A drone's charging receiver, a flat disc of about 100 g, must hang close to the ground, well below the body. This part joins the two.

- The distance from the receiver's roof to the body's underside is 113 mm, on one upright axis.
- At the body, two M3 x 8 screws come down 15 mm either side of the axis, across the flight direction, and reach 3.5 mm into this part. They are undone whenever the receiver is changed.
- At the receiver, two 2.9 mm tapping screws come up 9.5 mm either side of the axis, along the flight direction, and reach 7 mm in.
- A hard landing gives 3 g in any direction.
- No metal near the receiver's coil, apart from those screws.
- It flies, so every gram counts. Rain; 50 a year.

Three g on 100 g is only 3 N. At 113 mm that is 0.34 N m, and a tube 19 mm outside and 13 inside sees less than 1 MPa. Stiffness sets the size: with PA12 at 1.7 GPa the foot moves 1 mm under about 18 N, enough to keep the disc from swinging into the ground. A hollow stem gives that for little weight.

The ends grow out of the stem to meet their screws. The foot is 28 mm across, because the tapping screws sit at 9.5 mm, right on the stem's outer wall. It tapers into the stem over 12 mm. Its pilot holes are 2.3 mm and 8 deep. At the top an oval flange, 42 x 22 x 7 mm, takes two melted-in brass inserts, since these screws come out often and bare nylon threads would wear. They are over 100 mm from the coil.

Nylon powder printing makes tube, taper and flange in one piece, with no metal in the stem. I still want a shake test, as the rotors' speed may excite it.

The part in build123d (millimetres):

```python
"""Receiver post."""

from build123d import *

SIDES = (-1, 1)
INSERT_D = 4
TAPPING_L = 9.5
TAPPING_PILOT = 2.3
ARM_Z = 155
ARM_CLAMP = (40, 33, 14)
BODY_PLATE_T = 3
BODY_LOW = ARM_Z - ARM_CLAMP[2]
BELLY = BODY_LOW - BODY_PLATE_T
RECEIVER_Z = 5
RECEIVER_COVER_T = 4
RECEIVER_H = 16
STEM_D, STEM_FOOT_D, STEM_FOOT_SCREW, STEM_FLANGE, STEM_SCREW_Y = 19, 28, 9.5, (22, 42, 7), 15
STEM_Z = RECEIVER_Z + RECEIVER_COVER_T + RECEIVER_H

height = BELLY - STEM_Z
with BuildPart() as post:
    with BuildSketch(Plane.XZ):
        Polygon((0, 0), (STEM_FOOT_D / 2, 0), (STEM_FOOT_D / 2, 4), (STEM_D / 2, 16), (STEM_D / 2, height), (0, height), align=None)
    revolve(axis=Axis.Z)
    with BuildSketch(Plane.XY.offset(height)):
        SlotOverall(STEM_FLANGE[1], STEM_FLANGE[0], rotation=90)
    extrude(amount=-STEM_FLANGE[2])
    Hole(STEM_D / 2 - 3)
    with Locations(*[(0, s * STEM_SCREW_Y, height) for s in SIDES]):
        Hole(INSERT_D / 2, STEM_FLANGE[2])
    with Locations(*[(s * STEM_FOOT_SCREW, 0) for s in SIDES]):
        Hole(TAPPING_PILOT / 2, TAPPING_L - 1.5)

result = post.part
```
